Two forearm plates must stay parallel and 17 mm apart, or the 16 mm wide cylinder cradle between them will bind. Your piece ties them together behind the elbow.

Each plate is 2.5 mm thick, with a mortise 5.7 mm long and 2.7 mm wide on its centreline. The mortise is centred 16.5 mm behind the elbow pivot, with its length along the arm. Nothing may stand out beyond the plates, as other plates turn 0.2 mm away.

A cylinder pushes at the plates' rear end with up to 10.3 N and pulls with up to 6 N. Its rod end swings through the space between the plates. At the height of the mortises it comes forward to 22.6 mm behind the elbow. The elbow screw, 3 mm thick, crosses at the elbow itself. Stay between the two. The joint is never opened again. 20,000 a year.

This is a distance piece, so the length between its shoulders matters most: 17 mm, cut by laser in 2.5 mm plywood to suit the 2.7 mm mortises.

A tenon at each end is 5.5 mm long along the arm and reaches 2.5 mm out, flush with the plate's outer face. It has 0.2 mm of room in the mortise both ways, which white glue fills. Cut corners help both tenons start.

The body is 10 mm wide along the arm. That gives a 2.25 mm shoulder on each side of the tenon, and the shoulders, bearing on the plates' inner faces, keep the pair square. It also leaves room: the piece ends 21.5 mm behind the elbow, about 1 mm clear of the swinging rod end, and 10 mm from the elbow screw.

The part in FreeCAD (millimetres):

```python
"""Cross piece. Origin in the middle of one face, 16.5 mm behind the elbow pivot; X runs along the arm, Y from plate to plate."""

import FreeCAD as App
import Part
from FreeCAD import Vector

PLY = 2.5           # model makers' basswood plywood
LEAD_IN = 0.4       # cut off the tenons' corners
SMALL_TENON = 5.5
INNER = 17          # between the forearm plates
CROSS_W = 10


def tenon(length, width):
    """A tongue with its corners cut."""
    x, y = length / 2, width / 2
    half = [(x, LEAD_IN - y), (x, y - LEAD_IN), (x - LEAD_IN, y), (LEAD_IN - x, y)]
    points = [Vector(u, v, 0) for u, v in half + [(-u, -v) for u, v in half]]
    outline = Part.makePolygon(points + points[:1])
    return Part.Face(outline).extrude(Vector(0, 0, PLY))


piece = Part.makeBox(CROSS_W, INNER, PLY, Vector(-CROSS_W / 2, -INNER / 2, 0))
piece = piece.fuse(tenon(SMALL_TENON, INNER + 2 * PLY)).removeSplitter()

result = piece
Part.show(result)
```
